Last gear in the drive of a toy robot's foot: it turns the wheel axle. Two go into each robot, 200,000 a year.

Measured from the gearcase's inner floor, along the axle:
- The driving pinion has 10 teeth of module 0.5, 20° pressure angle, with a profile shift of 0.4. It spans 2.8 to 5.8, and its centre is 11.425 mm away.
- This stage reduces 3.5 to 1.
- The next wheel in the train starts at 5.8 and overlaps this gear in plan.
- The axle is 2 mm steel, knurled for 4 mm under the gear, and must turn with it.
- The case leaves a radius of 9.7 mm.
- Torque is 26 mN·m rated and 50 at most, at 200 rpm, both ways, with a little grease.

Noise matters: the toy is used indoors.

A ratio of 3.5 on a 10-tooth pinion means 35 teeth. Acetal runs quietly on itself with little grease, and at this number a moulded gear needs no cutting.

At 50 mN·m the tooth force is 50 / 8.75 = 5.7 N. On a face 2.4 mm wide, with a form factor of 0.37, that bends the tooth with about 13 MPa, which acetal carries easily. The 2.4 mm also leaves 0.6 mm to the next wheel. Teeth are thinned by 0.04 mm for backlash, and the tip radius of 9.3 mm clears the case by 0.4 mm.

A 5 mm hub reaches down to 0.2 mm above the floor. It keeps the gear from sliding down and lengthens the grip on the axle to 5 mm. The bore is 1.94 mm, a press fit on the 2 mm axle, whose knurl carries the torque.

A ring recess 1 mm deep in one face evens out the thickness between hub and rim, so the gear shrinks round.

CAD program (build123d, mm):

```python
"""Output gear. z = 0 is the lower face of its teeth, 2.8 above the gearcase's inner floor; the hub reaches down from there."""

import math
from build123d import *

def step(centre, radius, degrees):
    """The place that lies radius away from centre, at an angle."""
    return centre[0] + radius * math.cos(math.radians(degrees)), centre[1] + radius * math.sin(math.radians(degrees))


DRAFT = 1.0
MODULE, PRESSURE_ANGLE, BACKLASH = 0.5, 20, 0.08
PINION_SHIFT = 0.4
PINION_ADDENDUM = 0.8
WHEEL_ADDENDUM = 1.1
DEDENDUM = 1.3
OUTPUT_TEETH = 35
PRESS_BORE = 1.94
GEAR_W = 2.4
GEAR_STEP = 3
FIRST_X = 11.2  # lower face of the train's first wheel, two steps above this gear's; like CASE_FLOOR, it counts from the foot's middle
CASE_FLOOR = 2.4


def spot(axis, level, u, v):
    """The point (u, v) of a plane across axis: (y, z) across x, (x, z) across y, (x, y) across z."""
    return Vector({"x": (level, u, v), "y": (u, level, v), "z": (u, v, level)}[axis])


def facing(axis, level, at, way):
    """A place whose z points along axis, to the side way."""
    return Plane(spot(axis, level, *at), x_dir=spot(axis, 0, 1, 0), z_dir=spot(axis, way, 0, 0)).location


def slope(degrees):
    return math.tan(math.radians(degrees))


def rod(d, axis, at, start, end, draft=0.0):
    """A round of diameter d at start, narrowing by the draft."""
    plane, length = Plane(facing(axis, start, at, end - start)), abs(end - start)
    return Solid.make_cone(d / 2, d / 2 - length * slope(draft), length, plane) if draft else Solid.make_cylinder(d / 2, length, plane)


def turned(profile, axis, at, way=1):
    """A profile of (radius, level) revolved about an axis through at."""
    face = Face(Wire.make_polygon([(r * math.cos(0.3), r * math.sin(0.3), level) for r, level in profile]))
    return Solid.revolve(face, 360, Axis.Z).moved(facing(axis, 0, at, way))


def tip_radius(teeth):
    return MODULE * (teeth / 2 + (WHEEL_ADDENDUM if teeth > 17 else PINION_SHIFT + PINION_ADDENDUM))


def toothed(teeth):
    """An involute gear's face, with a tooth along +x."""
    shift, alpha, pitch = PINION_SHIFT * (teeth < 17), math.radians(PRESSURE_ANGLE), MODULE * teeth / 2
    base, root, tip = pitch * math.cos(alpha), pitch + MODULE * (shift - DEDENDUM), tip_radius(teeth)

    def half_angle(r):
        roll = math.acos(min(base / r, 1))
        return math.degrees((MODULE * (math.pi / 2 + 2 * shift * math.tan(alpha)) - BACKLASH / 2) / (2 * pitch) + math.tan(alpha) - alpha - math.tan(roll) + roll)

    start, edges = max(base, root + 0.1), []
    for k in range(teeth):
        def at(r, way):
            return step((0, 0), r, 360 * k / teeth + way * half_angle(r))
        for way in (1, -1):
            edges += [Edge.make_line(at(root, way), at(start, way)), Edge.make_three_point_arc(*(at(r, way) for r in (start, (start + tip) / 2, tip)))]
        edges += [Edge.make_line(at(tip, -1), at(tip, 1)), Edge.make_line(at(root, 1), step((0, 0), root, 360 * (k + 1) / teeth - half_angle(root)))]
    return Face(Wire(edges))


with BuildPart() as gear:
    extrude(toothed(OUTPUT_TEETH), GEAR_W, dir=(0, 0, 1))
    add(rod(5, "z", (0, 0), 0, CASE_FLOOR + 0.2 + 2 * GEAR_STEP - FIRST_X, DRAFT))
    add(turned([(2.6, GEAR_W), (2.8, GEAR_W - 1), (6.8, GEAR_W - 1), (7, GEAR_W)], "z", (0, 0)), mode=Mode.SUBTRACT)
    Hole(PRESS_BORE / 2)

result = gear.part
```
